This plate closes the top of a drone's core. It lies on the clamps of three arms, at 60, 180 and 300° about the centre. The clamps are 10 mm thick and 76 wide, 70 and 110 mm out. Along each arm, M5 bolts pass at (70, 0), (70, ±32) and (110, ±32).

On top stand M4 lid posts, at (181, ±34) along each arm and 121 mm out midway between arms. Small radio units have M3 screws at ±30 to each side, 134 mm out at 180° and 300°, and 126 and 158 mm out at 60°. A circuit board needs three M3 standoffs on a 54 mm radius, in line with the arms. Cables need a 90 mm way in the middle and three of 26 mm, 88 mm out between the arms.

The deck below takes the arms' main load; this one carries under 0.5 kg of electronics, the lid and the cover, whose rim lies on the six outer posts. The cover's walls are 154 mm from the centre between arms. Fifty a year, kept light.

Everything here is a hole in one plane, so I cut the deck by laser from 2.5 mm 7075 sheet. The M3 threads are then tapped.

Three legs, 84 mm wide and 190 long, follow the arms and reach the outer lid posts, whose centres stay 9 mm from the tip. Three shorter spurs, 56 mm wide and 130 long, carry the posts between the arms and stay inside the cover.

Windows take out what carries nothing. One on each leg runs from 77 to 103 mm, between the two clamps, which keep their full seats. A second, from 120 to 180 mm, lies under the radio units and leaves a 21 mm strip on each side for their screws.

The board stands on plain M3 standoffs, over 3.4 mm holes. Self-clinching ones would need no screws underneath, but they won't clinch in this sheet: 7075-T6 has about 87 HRB, and steel standoffs need 80 or less. So each is held from below by an M3 x 6 button-head screw with threadlocker, put in before the deck goes on the clamps; its head stays 8 mm clear of them. The board is then screwed down from above.

CAD program (build123d, mm):

```python
"""Top deck."""

from build123d import *

CLEAR = {3: 3.4, 4: 4.5, 5: 5.5, 6: 6.6, 8: 9}
CLAMP_BOLT = 32
CLAMP_X = (70, 110)                         # an anchor bolt passes through the tube at the inner clamp
DECK_T = 2.5
DECK_ARM = 84
DECK_SPUR = 56
CLAMP_WINDOW, MODULE_WINDOW = (26, 52), (60, 42)  # lighten the decks between the clamps and under the avionics
TOP_TIP = 190
TOP_SPUR = 130
DECK_HUB = 85
CABLE_WELL = 90
LID_SCREW = (181, 34)
LID_FACE_SCREW = 121
MODULE_X = 134
MODULE_SCREWS = 60
REMOTE_X = (126, 158)
BOARD_SCREWS = 54
SIGNAL_HOLE = 88
SIGNAL_HOLE_D = 26
ON = (Align.CENTER, Align.CENTER, Align.MIN)
UNDER = (Align.CENTER, Align.CENTER, Align.MAX)
THIRDS = (0, 120, 240)
CORNERS = (60, 180, 300)


def turned(spots, angles):
    """Each spot, turned about the origin by each angle."""
    return [tuple(Vector(*p).rotate(Axis.Z, a))[:2] for a in angles for p in spots]


def pair(x, y):
    return [(x, y), (x, -y)]


def studs(plane, spots, d, height, mode=Mode.ADD):
    """Cylinders that stand on the plane, or hang from it if the height is negative."""
    with Locations(*[plane.location * Pos(*p) for p in spots]):
        Cylinder(d / 2, abs(height), align=ON if height > 0 else UNDER, mode=mode)


def holes(plane, spots, d, depth):
    studs(plane, spots, d, depth, Mode.SUBTRACT)


ORIGIN = [(0, 0)]


def star(sketch_tips):
    """Adds rounded legs (azimuths, length, width) to the open sketch."""
    for angles, tip, width in sketch_tips:
        with PolarLocations(tip / 2, 3, angles[0]):
            RectangleRounded(tip, width, 6)


ANCHOR = [(CLAMP_X[0], 0)]
INNER_BOLTS, OUTER_BOLTS = (pair(x, CLAMP_BOLT) for x in CLAMP_X)
HUB_BOLTS = ANCHOR + INNER_BOLTS + OUTER_BOLTS
SIGNAL_HOLES = turned([(SIGNAL_HOLE, 0)], THIRDS)
MODULE_SEATS = [Rot(0, 0, a) * Pos(x, 0) for a, x in ((300, MODULE_X), (180, MODULE_X), *[(60, x) for x in REMOTE_X])]  # radio, RTK receiver, stop receivers
MODULE_HOLES = [tuple((seat * Pos(*p)).position)[:2] for seat in MODULE_SEATS for p in pair(0, MODULE_SCREWS / 2)]
BOARD_HOLES = turned([(BOARD_SCREWS, 0)], CORNERS)
RIM_SCREWS, FACE_SCREWS = turned(pair(*LID_SCREW), CORNERS), turned([(LID_FACE_SCREW, 0)], THIRDS)
LID_SCREWS = RIM_SCREWS + FACE_SCREWS


def windows(angles, x, size):
    """Cuts a window from three legs of the open sketch."""
    with PolarLocations(x, 3, angles[0]):
        RectangleRounded(*size, 8, mode=Mode.SUBTRACT)


with BuildPart() as p:
    with BuildSketch():
        star([(CORNERS, TOP_TIP, DECK_ARM), (THIRDS, TOP_SPUR, DECK_SPUR)])
        Circle(DECK_HUB)
        windows(CORNERS, sum(CLAMP_X) / 2, CLAMP_WINDOW)
        windows(CORNERS, (CLAMP_X[1] + TOP_TIP) / 2, MODULE_WINDOW)
    extrude(amount=DECK_T)
    holes(Plane.XY, ORIGIN, CABLE_WELL, DECK_T)
    holes(Plane.XY, SIGNAL_HOLES, SIGNAL_HOLE_D, DECK_T)
    holes(Plane.XY, turned(HUB_BOLTS, CORNERS), CLEAR[5], DECK_T)
    holes(Plane.XY, BOARD_HOLES, CLEAR[3], DECK_T)  # plain M3 standoffs, screwed from below
    holes(Plane.XY, LID_SCREWS, CLEAR[4], DECK_T)
    holes(Plane.XY, MODULE_HOLES, 3, DECK_T)

result = p.part
```
